Backbone of a crawler's left track, bolted to its hull. Places are (y rearward, z up), in mm.

- Hull side: two frames, at y -81 and 99, each with M5 at z 129 and 140 and a 4 mm dowel at z 121.5. A towing block has M5 at (206, 135) and (234, 135).
- Track side: a 12 mm beam, M4 at (-67, 100) and (61, 97); two wheel axles, M5 at (±94, 87); a tie rod, M5 at (173, 87); a brace, M5 at (10, 112) and (10, 130).
- The idler's axle, 11.98 across in a groove 6.3 wide, slides from (217, 117) to (238, 117) and is fitted from astern.
- The belt runs round outside. With the idler forward its inner face is 40 mm from (217, 117).
- Towing: 290 N rearward at z 146, 26 mm inboard of the plate.
- Salt water. 60 a year.

Everything bolts to one flat face or the other, so this is a 6 mm plate of 6061-T6, laser-cut and anodised. The thickness suits the axle's 6.3 mm groove, which then guides the idler sideways.

The idler's slot is 12.3 mm high and open astern, so the axle slides straight in. The plate ends at y 253; the belt's inner face comes forward to 257 at the axle's height.

Towing is worst in the neck between the wheels and the block, 34 mm high and pierced by the tie rod's screw. The 29 mm offset from the plate's middle bends it by about 55 MPa. The height of the pull adds about 15 and the direct pull 2, so roughly 70 in all, against some 240 for the alloy.

All holes are drilled from the hull side in one set-up, and the dowel holes reamed. The axle, tie rod and beam screws are countersunk flush. Two slots of 56 x 18 mm and an 8 mm eyelet are cut with the outline.

The part in OpenSCAD (millimetres):

```openscad
// Left inner plate.
//
// x runs rearward and y up, as the brief's y and z do and from the same zero; z runs from the hull side toward the track.

$fn = 96;
eps = 0.01;

SIDES = [1, -1];
CLEARANCE = [[4, 4.5], [5, 5.5]];
SINK = 2.24;

CARCASS = 5;
RIB_HIGH = 12;
ROAD_D = 140;
SMALL_D = 80;
ROAD_Y = 94;
END_Y = 233;
AXLE_Z = RIB_HIGH + CARCASS + ROAD_D / 2;
LIFT = (ROAD_D - SMALL_D) / 2;
ROAD = [[-ROAD_Y, AXLE_Z], [ROAD_Y, AXLE_Z]];
IDLER = [END_Y, AXLE_Z + LIFT];
PLATE = 6;
TENSION = [-16, 5];  // travel of the idler; right forward it gives the belt 30 of slack, and the lugs inside the belt need 28 to pass over the wheels' rims
WHEEL_BEARING = [12, 28, 8];  // ISO 15, 6001
SLIDE_PLAY = 0.3;
IDLER_SLOT = WHEEL_BEARING[0] + SLIDE_PLAY;
TIE = [173, AXLE_Z];
BRACE_Y = 10;
TUBE_FRONT = -86;
TUBE_REAR = 104;
FRAME = 10;
FOOT_Z = [116, 146];
FOOT_SCREWS = [129, 140];  // from the track side, a key passes to both screws over the spring that pushes the idler rearward
FOOT_DOWEL = 121.5;
DOWEL = 4;
FRAME_Y = [TUBE_FRONT + FRAME / 2, TUBE_REAR - FRAME / 2];
SILL = 78;
BEAM_SCREWS = [[-67, 100], [61, 97]];
BRACE_SCREWS = [[BRACE_Y, 112], [BRACE_Y, 130]];
BLOCK_Y = 220;
BLOCK_Z = 135;
BLOCK_PITCH = 28;
BLOCK_SCREWS = [for (way = SIDES) [BLOCK_Y + way * BLOCK_PITCH / 2, BLOCK_Z]];
SLOT_R = IDLER_SLOT / 2;
SLOT_FRONT = IDLER[0] + TENSION[0] - SLOT_R;
SLOT_LOW = IDLER[1] - SLOT_R;
SLOT_TOP = IDLER[1] + SLOT_R;
PLATE_END = 253;
REAR_EYELET = [219, 86];
INNER_OUTLINE = [
    [-154, 92, 15], [-147, SILL, 8], [225, SILL, 3], [240, 92, 10],
    [PLATE_END, 106, 5], [PLATE_END, SLOT_LOW, 2],
    [SLOT_FRONT, SLOT_LOW, SLOT_R], [SLOT_FRONT, SLOT_TOP, SLOT_R],
    [PLATE_END, SLOT_TOP, 2], [PLATE_END, 128, 5],
    [238, 146, 12], [196, 146, 10], [180, 112, 10], [134, 112, 10],
    [116, FOOT_Z[1], 8], [-112, FOOT_Z[1], 10]
];
INNER_BUMPS = [[ROAD[0], 13], [ROAD[1], 13], [REAR_EYELET, 10]];
EYELET = 8;
INNER_WINDOWS = [[-36, 126], [55, 126]];
INNER_WINDOW = [56, 18];

function unit(v) = v / norm(v);

// Points of the arc that rounds the corner at between its neighbours.
function bend(before, at, after, radius) =
    let (
        back = unit(before - at),
        on = unit(after - at),
        angle = acos(back * on),
        centre = at + unit(back + on) * radius / sin(angle / 2),
        arm = at + back * radius / tan(angle / 2) - centre,
        turn = (180 - angle) * sign(cross(-back, on)),
        steps = max(2, ceil($fn * abs(turn) / 360))
    )
    [for (i = [0 : steps])
        let (a = turn * i / steps)
        centre + [arm[0] * cos(a) - arm[1] * sin(a), arm[0] * sin(a) + arm[1] * cos(a)]];

// A flat face from corners [u, v, radius].
module outline(corners) {
    n = len(corners);
    points = [for (c = corners) [c[0], c[1]]];
    polygon([for (i = [0 : n - 1])
        each bend(points[(i + n - 1) % n], points[i], points[(i + 1) % n], corners[i][2])]);
}

module slot(size) {
    hull()
        for (way = SIDES)
            translate([way * (size[0] - size[1]) / 2, 0])
                circle(d = size[1]);
}

// A hole through the plate; sink is the diameter of its 90 degree countersink at the mouth.
module drill(d, sink = 0) {
    translate([0, 0, -eps])
        cylinder(h = PLATE + 2 * eps, d = d);
    if (sink > 0)
        translate([0, 0, -0.5])
            cylinder(h = 0.5 + (sink - d) / 2, d1 = sink + 1, d2 = d);
}

module clear(m, sunk = false) {
    drill(lookup(m, CLEARANCE), sunk ? SINK * m : 0);
}

module reamed(d) {
    drill(d, d + 2 * 0.3);
}

// The inner plate's holes, all drilled from the face toward the hull.
module inner_holes() {
    for (p = concat(ROAD, [TIE]))
        translate(p) clear(5, sunk = true);
    for (p = BEAM_SCREWS)
        translate(p) clear(4, sunk = true);
    for (p = concat(BRACE_SCREWS, BLOCK_SCREWS))
        translate(p) clear(5);
    for (y = FRAME_Y) {
        for (h = FOOT_SCREWS)
            translate([y, h]) clear(5);
        translate([y, FOOT_DOWEL]) reamed(DOWEL + 0.05);
    }
}

module inner_plate_face() {
    difference() {
        union() {
            outline(INNER_OUTLINE);
            for (bump = INNER_BUMPS)
                translate(bump[0]) circle(bump[1]);
        }
        translate(REAR_EYELET) circle(d = EYELET);
        for (p = INNER_WINDOWS)
            translate(p) slot(INNER_WINDOW);
    }
}

difference() {
    linear_extrude(PLATE) inner_plate_face();
    inner_holes();
}
```
